Turning a hand knob must tilt a microscope's head and leave it there. This screw does the work between a mitre gear and a bronze nut.

From the point where the gears' axes cross, along the screw:

- gear, bore 6 mm, from 5.8 to 13 mm, with an M3 set screw near 10.7;
- brass bearing block, bore 8.02 mm, from 13.1 to 58.3;
- thrust washer on the block's far face, 8.2 x 14 x 1.5 mm;
- nut, threaded M8 and 14 mm long on the screw, its middle moving between 71.3 and 92.9;
- housing wall at about 108.

The head's weight pushes the nut toward the gear with up to 880 N, all the time. It does so through a forked lever, in whose slot the nut slides. The lever's pivot lies 22 mm beside the screw's axis, at 87.8 mm, and the lever leans from 37 degrees toward the gear to 13 degrees away from it, so it pushes the nut sideways too. Nothing but the block supports the screw. The screw must not run back under the head's weight. It is turned by hand a few times a day, in a closed, greased pocket. Yearly need: 500.

The 880 N always pushes toward the gear, so one collar is enough. It is 11 mm across and 2.2 mm wide, and bears on the thrust washer at 59.8 mm. The gear's back, 0.1 mm from the block, stops the screw the other way.

A standard M8 x 1.25 thread has a lead angle of 3.2 degrees and does not run back on bronze. The thread runs from 64 to 101 mm. The nut needs 64.3 to 99.9, so it keeps its full grip at both ends. Between collar and thread lies a groove 6.4 mm across, where the threading tool runs out. It is the thinnest loaded section: 880 N / 32 mm2 = 27 MPa. The lever's side push bends it far harder. The worst is near a lean of 30 degrees, with the nut at 75.1 mm: 880 N x tan 30 = 508 N, 13.1 mm from the groove's near end, gives 6.7 N m, or about 260 MPa. The sum, about 290 MPa, is less than a third of the 900 MPa at which quenched and tempered 42CrMo4 yields in so thin a bar. But the bending reverses with each half turn, so the groove's corners, drawn sharp, must be turned with a radius of 0.6 mm.

The journal is 8 mm for the whole length of the block, and the end steps down to 6 mm for the gear, with a flat for its set screw. All of it is round but the flat, so it is turned from quenched and tempered 42CrMo4 bar, which wears well against bronze, and oiled.

The model, in FreeCAD:

```python
"""Tilt screw."""

import math
import FreeCAD as App
import Part
from FreeCAD import Vector

TILT_AT = (-10, 43)

SPINDLE_D, FLAT_R, FLAT_L = 6, 2.4, 5  # the shafts of knobs and small gears, and the flats that their set screws bear on
GEAR_SET_Z = 10.7
MITRE_FRONT = 5.4
MITRE_BACK = 13


def turned(profile):
    """Corners (radius, z) revolved about z."""
    points = [Vector(r, 0, z) for r, z in profile]
    face = Part.Face(Part.makePolygon(points + points[:1]))
    return face.revolve(Vector(0, 0, 0), Vector(0, 0, 1), 360)


def make_turned(profile, *flats):
    """flats: where set screws bear on it, at +x. One that lies by the low end runs out there."""
    low = min(corner[1] for corner in profile)
    piece = turned(profile)
    for z in flats:
        start = low if z - FLAT_L < low else z - FLAT_L / 2
        end = z + FLAT_L / 2
        piece = piece.cut(Part.makeBox(SPINDLE_D - FLAT_R, 2 * SPINDLE_D, end - start, Vector(FLAT_R, -SPINDLE_D, start)))
    return piece.removeSplitter()


TILT_KNOB_AT = (-88, 89)
LEVER_ARM = 22
KNOB_TO_HUB = Vector(*TILT_AT, 0) - Vector(*TILT_KNOB_AT, 0)
SCREW_REACH = math.sqrt(KNOB_TO_HUB.Length**2 - LEVER_ARM**2)
TILT_THRUST = (8.2, 14, 1.5)
SCREW_BLOCK_X = (MITRE_BACK + 0.1, round(SCREW_REACH - 29.5, 1))
TILT_COLLAR, TILT_SCREW_END = SCREW_BLOCK_X[1] + TILT_THRUST[2], round(SCREW_REACH + 13)
TILT_SCREW = [(0, MITRE_FRONT + 0.4), (2.5, MITRE_FRONT + 0.4), (2.985, MITRE_FRONT + 0.9), (2.985, MITRE_BACK), (3.99, MITRE_BACK), (3.99, TILT_COLLAR), (5.5, TILT_COLLAR), (5.5, TILT_COLLAR + 2.2),
              (3.2, TILT_COLLAR + 2.2), (3.2, TILT_COLLAR + 4.2), (4, TILT_COLLAR + 4.2), (4, TILT_SCREW_END - 1), (3, TILT_SCREW_END), (0, TILT_SCREW_END)]

result = make_turned(TILT_SCREW, GEAR_SET_Z - 0.2)
Part.show(result)
```
